- A lift motor sticks out of the back of a sealed housing. This piece encloses it and must come off for service.
- Datum: the housing's rear face, on the motor's axis.
- Port in the housing: 37 mm bore with a lead-in, 6.5 mm deep, then an M36 x 1.5 thread down to 20 mm.
- The motor is 26 mm across and ends 36 mm behind the face. Its leads leave at the rear, turn back and run forward beside it.
- The housing's gas valve, with an M6 stud 6 mm long, goes on the axis at the rear.
- Cable fittings stand round the port; nothing may reach beyond 21.5 mm from the axis. One of them, the neck of a socket, has a head from 58 to 72 mm behind the face that comes within 20.2 mm of the axis, or 21.2 mm where one of its two spanner flats faces it; the neck is screwed in after this piece.
- 10 m of water outside, or 0.5 bar from inside.
- Yearly need: 150.

A cup turned from 6061 bar does it in one piece. It screws into the M36 thread, so no flange or screws take up room among the cable fittings. The outside is 41 mm across, 1 mm inside the limit all round. That's still 0.3 mm too wide to pass the round of the head on the socket's neck. So before the cap comes off, the neck must be turned back, by half a turn at most, until a flat faces the cap and leaves it 21.2 - 20.5 = 0.7 mm.

The 32 mm bore leaves 3 mm round the motor for its leads. Behind the motor they get 12 mm to turn in. With a 6 mm end wall, which gives the valve its full thread, the cap stands 36 + 12 + 6 = 54 mm out of the housing.

An O-ring lies in a groove on the 36.92 mm spigot, behind the thread, and enters the bore by its lead-in. The thinnest wall is 1 mm, at the thread's relief, but that lies inside the seal. Under the groove it's 1.35 mm, and 10 m of water puts about 0.1 × 17 / 1.35 = 1.3 MPa into it. Two blind holes of 4.1 mm in the end take a pin spanner.

The part in build123d (millimetres):

```python
"""Motor cap. x runs to the rear along the motor's axis; the housing's rear face is at x = 20."""

import math
from build123d import *

SIDES = (-1, 1)
CUT = Mode.SUBTRACT
UP = (0, 0, 1)
FRONT = (-1, 0, 0)
REAR = (1, 0, 0)
RIGHT = (0, 1, 0)
SLIP = 0.04
GROOVE_W = 2
GROOVE_H = 1.15
HOUSING_X = (-188, 20)
CAP_END_X = 74
CAP_SEAL_D, CAP_SEAL_X, CAP_THREAD_X = 37, 16.5, (4, 12)


def at(point, way=UP, x_dir=None):
    """A place whose z axis points that way."""
    return Plane(point, x_dir or (RIGHT if abs(way[0]) > 0.99 else REAR), way).location


def outline(*corners):
    """A polygon of (u, v) corners; a third number rounds the corner."""
    with BuildSketch() as sketch:
        Polygon(*[c[:2] for c in corners], align=None)
        for u, v, radius in (c for c in corners if len(c) > 2):
            fillet(sketch.vertices().sort_by_distance((u, v, 0))[0], radius)
    return sketch.sketch


def half_section(profile):
    """A sketch from (diameter, length) corners; a third number chamfers the corner."""
    points, corners = [Vector(c[0] / 2, c[1]) for c in profile], []
    for k, (point, corner) in enumerate(zip(points, profile)):
        neighbours = points[k - 1], points[(k + 1) % len(points)]
        corners += [point + (n - point).normalized() * corner[2] for n in neighbours] if len(corner) > 2 else [point]
    return outline(*[(p.X, p.Y) for p in corners])


def turned(*profile, axis="Z", mode=Mode.ADD):
    plane = {"Z": Plane.XZ, "X": Plane.YX, "Y": Plane.XY}[axis]
    revolve(plane * half_section(profile), getattr(Axis, axis), mode=mode)


def bore(points, way, *profile):
    """Holes of a (diameter, depth) profile, which go in that way from the points."""
    with BuildPart() as tool:
        turned((0, 0), *profile)
    add([at(p, way) * tool.part for p in points], mode=CUT)


def drill_point(d, depth):
    return (d, depth), (0, depth + d / 2 / math.tan(math.radians(70)))


def drilled(points, way, d, depth, pointed=False):
    bore(points, way, (d, 0), *(drill_point(d, depth) if pointed else ((d, depth), (0, depth))))


def ring_groove(d, bore_d, middle):
    """Corners of an O-ring's groove on a spigot of d that seals in bore_d, in rising order."""
    a, b, root = middle - GROOVE_W / 2, middle + GROOVE_W / 2, bore_d - 2 * GROOVE_H
    return (d, a), (root, a), (root, b), (d, b)


seat, (tip, relief), d = HOUSING_X[1], CAP_THREAD_X, CAP_SEAL_D - 2 * SLIP
with BuildPart() as part:
    turned((32, tip), (36, tip, 1), (36, relief), (34, relief), (34, relief + 2), (d, relief + 2, 0.4), *ring_groove(d, CAP_SEAL_D, CAP_SEAL_X), (d, seat),
           (41, seat), (41, CAP_END_X, 2), (0, CAP_END_X), (0, CAP_END_X - 6), (32, CAP_END_X - 6), axis="X")  # M36 x 1.5
    drilled([(CAP_END_X, s * 12, 0) for s in SIDES], FRONT, 4.1, 3, pointed=True)  # for a pin spanner
    drilled([(CAP_END_X, 0, 0)], FRONT, 6, 6)  # M6, for the housing's gas valve

result = part.part
```
